- Closes one side of a wheeled robot's base, outside the drive wheel, and ties the floor plate to the top plate.
- Datum: middle of the base's length; heights from a line 12 mm under the floor.
- Both plates are 8 mm thick, undersides at 85 and 225. Their edges have M4 threads at ±128 and ±185, at half thickness.
- Front and rear panels have ears for 3 mm screws at ±198, heights 110 and 208.
- An outer skirt hangs on two hooks at ±110, resting at height 173. Each is 12 wide and 6 high, with a lip that drops 5 mm behind the wall. Two M3 screws lock the skirt at ±80, height 70.
- The robot's leg can pitch the top plate with 484 N m, shared by two walls.
- At least 30 mm of ground clearance; the tyre runs 8.5 mm inside.
- Indoor use with knocks; 200 a year.

The wall is a flat shear panel with many holes, so I cut it by laser from 3 mm S235 and only drill and tap afterwards. It measures 406 x 183 mm. The lower edge at 50 leaves 38 mm above the floor, and the upper edge ends flush with the top plate.

Each wall takes 242 N m through four M4 screws along a plate. The outer ones see 242,000 × 185 / (2 × (185² + 128²)) = 442 N, or 37 MPa on the hole's edge.

The hook windows are 13 x 12.5 mm. Hook and lip are 11 mm high together, so they pass through raised and then drop until the hook rests on the window's lower edge. The skirt's weight then keeps it hooked, and the two M3 screws only lock it. Their threads are cut straight into the sheet, six turns deep, so there are no loose nuts behind the wall.

The model, in build123d:

```python
"""Side wall. Lies flat, its y up."""

from build123d import *

CUT = Mode.SUBTRACT
UP = (Align.CENTER, Align.CENTER, Align.MIN)
FACING = {"+x": Rot(0, 90, 0), "-x": Rot(0, -90, 0), "+y": Rot(-90, 0, 0), "-y": Rot(90, 0, 0), "+z": Rot(0, 0, 0), "-z": Rot(180, 0, 0)}
PITCH = {1.6: 0.35, 2: 0.4, 2.5: 0.45, 3: 0.5, 4: 0.7, 5: 0.8, 6: 1, 8: 1.25, 12: 1.75}
CLEAR = {1.6: 1.8, 2: 2.2, 2.5: 2.9, 3: 3.4, 4: 4.5, 5: 5.5, 6: 6.6, 8: 9}


def seat(x, y, z, facing="+z"):
    """A place on a face; its z points out of the material."""
    return Pos(x, y, z) * FACING[facing]


def shifted(seats, dz):
    return [at * Pos(0, 0, dz) for at in seats]


def disc(d, z0, z1, mode=Mode.ADD, at=(Location(),)):
    with Locations(*shifted(at, z0)):
        Cylinder(d / 2, z1 - z0, align=UP, mode=mode)


def block(x0, x1, y0, y1, z0, z1, mode=Mode.ADD, at=(Location(),)):
    with Locations(*[a * Pos((x0 + x1) / 2, (y0 + y1) / 2, (z0 + z1) / 2) for a in at]):
        Box(abs(x1 - x0), abs(y1 - y0), abs(z1 - z0), mode=mode)


def outline(points, radius=0):
    """A face through points (u, v) or (u, v, corner radius)."""
    with BuildSketch() as sketch:
        Polygon(*[p[:2] for p in points], align=None)
        for p in points:
            if r := p[2] if len(p) > 2 else radius:
                fillet(sketch.vertices().sort_by_distance((*p[:2], 0))[0], r)
    face = sketch.sketch.face()
    return face if face.normal_at().Z > 0 else -face


def prism(face, a, b, mode=Mode.ADD, view=Plane.XY):
    """The face, laid in the view's plane and extruded from a to b along its normal."""
    extrude(view.offset(a) * face, amount=b - a, dir=view.z_dir, mode=mode)


def turned(profile, mode=Mode.ADD, at=(Location(),)):
    """A body of revolution about z through points (diameter, z)."""
    solid = Solid.revolve(Face(Wire.make_polygon([(d / 2, 0, z) for d, z in profile])), 360, Axis.Z)
    add([a * solid for a in at], mode=mode)


def holes(seats, d, depth):
    disc(d, -depth, 0, CUT, seats)


def tapped(seats, m, depth, blind=True):
    """Threaded holes; a blind one is drilled three pitches deeper."""
    core, end = m - PITCH[m], depth + 3 * PITCH[m]
    turned([(0, 0), (m, 0), (m, -depth), *([(core, -depth), (core, -end), (0, -end)] if blind else [(0, -depth)])], CUT, seats)


FLOOR_Z, TOP_Z, PLATE = 85, 225, 8  # undersides of the floor and top plates
SKIRT_Z, SLOT_Z = 50, TOP_Z + PLATE
BODY_X = 203
SIDE_WALL = 3
WALL_SCREWS = [(x, z + PLATE / 2) for z in (FLOOR_Z, TOP_Z) for x in (-185, -128, 128, 185)]
SKIRT_HOOK, HOOK_W, HOOK_T, HOOK_LIP = (110, 173), 12, 6, 5  # a skirt hangs on two hooks: from the middle, and how high
PANEL_EARS = (198, (110, 208))
SKIRT_LOW = (80, 70, 6.5)


def ear_holes():
    return [seat(s * PANEL_EARS[0], z, SIDE_WALL) for s in (-1, 1) for z in PANEL_EARS[1]]


with BuildPart() as wall:
    prism(outline([(-BODY_X, SKIRT_Z, 12), (BODY_X, SKIRT_Z, 12), (BODY_X, SLOT_Z), (-BODY_X, SLOT_Z)]), 0, SIDE_WALL)
    holes([seat(x, z, SIDE_WALL) for x, z in WALL_SCREWS], CLEAR[4], SIDE_WALL)
    holes(ear_holes(), CLEAR[3], SIDE_WALL)
    block(-HOOK_W / 2 - 0.5, HOOK_W / 2 + 0.5, 0, HOOK_T + HOOK_LIP + 1.5, 0, SIDE_WALL, CUT, [Pos(s * SKIRT_HOOK[0], SKIRT_HOOK[1], 0) for s in (-1, 1)])
    tapped([seat(s * SKIRT_LOW[0], SKIRT_LOW[1], SIDE_WALL) for s in (-1, 1)], 3, SIDE_WALL, False)

result = wall.part
```
